Design the bearing on which a lifting arm swings under a floor cleaning robot.
- Pin: stainless steel, 7.88 mm across, fixed between two bracket ears whose inner faces are 30 mm apart.
- Two arms share the pin, one from each ear. Each arm and its bearing may use 15 mm, up to the middle.
- Arm: 2 mm steel sheet with a 12 mm hole. The face toward its ear lies 5 mm from that ear, and the bearing keeps it there.
- Motion: about 12 degrees, slow, many times a day.
- Load: 150 N radially, when a tool catches on a floor edge.
- Dirty water and grit; nobody will grease it.
- 8,000 a year.

No grease, water and slow swinging call for a plastic bush. Acetal runs dry on stainless steel and hardly swells.

A 2 mm sheet alone would rock on the pin, so the bush is 14.7 mm long and guides the arm over nearly its whole half of the bracket. Two of them fill 29.4 of the 30 mm, which leaves 0.6 mm of play in all.

The flange is 16 mm across and 4.8 mm thick. It lies between ear and arm, and puts the arm at its 5 mm with 0.2 mm to spare. The body is 12.08 mm, a light press fit in the 12 mm hole, with a 0.6 mm chamfer to start it. The bore is reamed to 8 mm, 0.12 mm over the pin. The press fit squeezes it where the sheet grips: 0.08 mm on the body closes the bore by up to 0.09 mm, so only 0.03 mm is left there at these sizes, and a hole 0.03 mm too small would take nearly all of that. So an 8 mm reamer must go through once more when the bush is in its arm, which brings the 0.12 mm back.

Pressure: 150 N / (8 x 14.7 mm) = 1.3 MPa, which is low for acetal.

It is turned and reamed in one chucking, so bore and body are concentric.

The part in CadQuery (millimetres):

```python
"""Pivot bush."""

import cadquery as cq

PIN_D = 8
BUSH_D = 12
BUSH_FLANGE = 4.8
BUSH_LENGTH = 14.7
BUSH_PROFILE = [
    (PIN_D / 2, 0),
    (8, 0),
    (8, BUSH_FLANGE),
    (BUSH_D / 2 + 0.04, BUSH_FLANGE),
    (BUSH_D / 2 + 0.04, BUSH_LENGTH - 0.6),
    (BUSH_D / 2 - 0.56, BUSH_LENGTH),
    (PIN_D / 2, BUSH_LENGTH),
]

bush = cq.Workplane("XZ").polyline(BUSH_PROFILE).close().revolve(360, (0, 0, 0), (0, 1, 0))

result = bush
```
